Inside a robot's wrist, a belt pulley must drive a mitre gear through two ball bearings of 8 x 16 x 5 mm, and this part joins them. Measured along it from the gears' apex, the gear (bore 8, 3 mm keyway) sits from 10 to 25 mm, the bearings from 25 to 30 and 50 to 55 mm, and the pulley (bore 8, 3 mm keyway) from 57.5 to 72.5 mm; the bearings' outer rings slide into their seats from either end, up to shoulders at 30 and 49.9 mm, and each stops the part in one direction. It turns at up to 5,000 rpm with 0.96 N m at the motor's peak, with grease at the gear end, and 300 are wanted each year.

The inner rings must stop 20 mm apart as they are pressed on: the shoulders between the outer rings are 19.9 mm apart, which leaves 0.1 mm of end play, and closer rings would clamp the balls. A collar of Ø10 and 20 mm long does this, so I start from Ø10 bright bar in C45 and turn only the two ends. The collar carries no thrust. The gear is pushed away from the apex, and its back bears on the inner ring beside it; toward the apex only the press fit of the ring at the pulley's end holds the shaft, and straight-toothed mitre gears never push that way.

The bearing journals are 8.006 mm, a light press in the inner rings. Those for gear and pulley are 7.98 mm, so both slide on by hand during assembly. Chamfers at the tips help them start.

Each end has a round-ended seat for a 3 x 3 x 12 key, milled 1.8 mm deep. Taken as a shaft of only 6.2 mm there, it sees 16 x 960 / (π x 6.2³) = 21 MPa at peak torque. Strength is no concern; the bores set the diameter. The shaft is 63 mm long and blackened.

CAD program (FreeCAD, mm):

```python
"""Cross shaft."""

import FreeCAD as App
import Part
from FreeCAD import Vector

LEAD = 0.5  # lead-in chamfer of bores and spigots
PLAY = 0.02  # comes off a spigot in an H7 bore
SEAT = 0.006  # goes on the journal of an inner ring (k5)
KEYS = {8: (3, 1.2), 14: (5, 2), 19: (6, 2.5), 20: (6, 2.5), 25: (3, 1.7), 32: (6, 2.5)}  # by shaft: width, and height over the shaft
KEY_LENGTH = 12


def key_top(shaft):
    return shaft / 2 + KEYS[shaft][1]


def key_seat(shaft, z, length=KEY_LENGTH):
    """The round-ended seat of a square key, on the +x side of a shaft about Z."""
    width = KEYS[shaft][0]
    x, r = key_top(shaft) - width, width / 2
    low, high = z - length / 2, z + length / 2
    a, b = Vector(x, -r, low + r), Vector(x, r, low + r)
    c, d = Vector(x, r, high - r), Vector(x, -r, high - r)
    wire = Part.Wire([
        Part.Arc(a, Vector(x, 0, low), b).toShape(),
        Part.LineSegment(b, c).toShape(),
        Part.Arc(c, Vector(x, 0, high), d).toShape(),
        Part.LineSegment(d, a).toShape(),
    ])
    return Part.Face(wire).extrude(Vector(width, 0, 0))


POCKET_FLOOR = 48
WRIST_HALF = 37
WRIST_MOTOR_SHAFT_LENGTH = 25
B6805, B688 = (25, 37, 7), (8, 16, 5)  # bore, outside, width


def turned(outside, *features):
    """A piece revolved from its outside, with its bores and holes."""
    profile = [(0, outside[0][1]), *outside, (0, outside[-1][1])]
    points = [Vector(r, 0, z) for r, z in profile]
    face = Part.Face(Part.makePolygon(points + points[:1]))
    piece = face.revolve(Vector(0, 0, 0), Vector(0, 0, 1), 360)
    for feature in features:
        piece = piece.cut(feature)
    return piece


MITRE_BACK = 25
MITRE_TOE = 10
CARTRIDGE_SHOULDER = POCKET_FLOOR - WRIST_HALF
CARTRIDGE_OUT = CARTRIDGE_SHOULDER + B6805[2]
PULLEY_START = POCKET_FLOOR + 9.5
CROSS_END, CROSS_COLLAR = POCKET_FLOOR + WRIST_MOTOR_SHAFT_LENGTH, (MITRE_BACK + B688[2], WRIST_HALF + CARTRIDGE_OUT - B688[2])
CROSS_SHAFT_OUTSIDE = [
    (3.5, MITRE_TOE), (4 - PLAY / 2, MITRE_TOE + LEAD), (4 - PLAY / 2, MITRE_BACK), (4 + SEAT / 2, MITRE_BACK + LEAD), (4 + SEAT / 2, CROSS_COLLAR[0]), (5, CROSS_COLLAR[0]),
    (5, CROSS_COLLAR[1]), (4 + SEAT / 2, CROSS_COLLAR[1]), (4 + SEAT / 2, CROSS_COLLAR[1] + B688[2]), (4 - PLAY / 2, PULLEY_START - 1), (4 - PLAY / 2, CROSS_END - LEAD), (3.5, CROSS_END)]
CROSS_SHAFT_KEYS = [key_seat(B688[0], z) for z in (MITRE_BACK - 1 - KEY_LENGTH / 2, PULLEY_START + 0.5 + KEY_LENGTH / 2)]

result = turned(CROSS_SHAFT_OUTSIDE, *CROSS_SHAFT_KEYS)
Part.show(result)
```
